- Keeps one row of guide balls apart in a small slide, and holds them while the guide is put together.
- Balls: thirteen of 4 mm, 5 mm between centres.
- Datum: the line of the ball centres. Steel faces lie 1 mm to each side of it. There is room for 4.5 mm above and 5.5 mm below.
- The cage floats on the balls and travels half the table's way, at 0.5 m/s.
- If it creeps, a 2 mm pin across the gap at one end and a flat lug at the other push it back at full stroke, with 150 N at most.
- Pin and lug then stand 76 mm apart. The cage must keep at least 5 mm of play, as it may not become the slide's end stop.
- Greased, 0 to 60 °C. 6,000 a year.

The balls must click in and stay, so the cage needs springy lips and low friction: moulded acetal, with 6,000 a year to pay for the tool.

It is a flat strip, 1.6 mm thick in the 2 mm gap and 7.6 mm high. Above and below each ball a cupped lip narrows to 3.85 mm, so a 4 mm ball snaps past it. Along the row the pockets are plain 4.15 mm holes. The webs there are only 0.85 mm thick and would tear if an undercut had to strip off its pin.

The strip is 71 mm long. A notch 0.7 mm deep in each end cradles the pin, so the effective length is 70.3 mm and 5.7 mm of play remains. Both ends are alike, so it fits either way round.

Pushed with 150 N, the material above and below a ball, about 5.8 mm², sees 26 MPa, well below acetal's yield. The steel faces keep it from buckling.

The part in CadQuery (millimetres):

```python
"""Ball cage. The balls click into their pockets, past lips that spring aside."""

import cadquery as cq

BALL_D = 4
BALL_COUNT = 13
BALL_PITCH = 5
CAGE_T, CAGE_H, CAGE_L = 1.6, 7.6, 71
CAGE_POCKET_D = BALL_D + 0.15  # straight through between the balls, where the webs are too thin to strip off an undercut
CAGE_LIP_GAP, CAGE_CUP_D = BALL_D - 0.15, BALL_D + 0.1  # above and below each ball a cupped lip holds it
CAGE_NOTCH_D, CAGE_NOTCH_DEPTH = 2.1, 0.7  # cradles the stop pin
BALL_STATIONS = [(k - (BALL_COUNT - 1) / 2) * BALL_PITCH for k in range(BALL_COUNT)]

notches = (
    cq.Workplane("YZ")
    .pushPoints([(0, s * (CAGE_L / 2 + CAGE_NOTCH_D / 2 - CAGE_NOTCH_DEPTH)) for s in (1, -1)])
    .circle(CAGE_NOTCH_D / 2)
    .extrude(CAGE_T / 2, both=True)
)
pockets = (
    cq.Workplane("YZ")
    .pushPoints([(0, z) for z in BALL_STATIONS])
    .circle(CAGE_POCKET_D / 2)
    .extrude(CAGE_T / 2, both=True)
    .intersect(cq.Workplane("XY").box(CAGE_T, CAGE_LIP_GAP, CAGE_L))
)
cups = (
    cq.Workplane("XY")
    .pushPoints([(0, 0, z) for z in BALL_STATIONS])
    .sphere(CAGE_CUP_D / 2, direct=(1, 0, 0))
)

cage = (
    cq.Workplane("XY")
    .box(CAGE_T, CAGE_H, CAGE_L)
    .edges("|X")
    .fillet(0.5)
    .cut(notches)
    .cut(pockets)
    .cut(cups)
)

result = cage
```
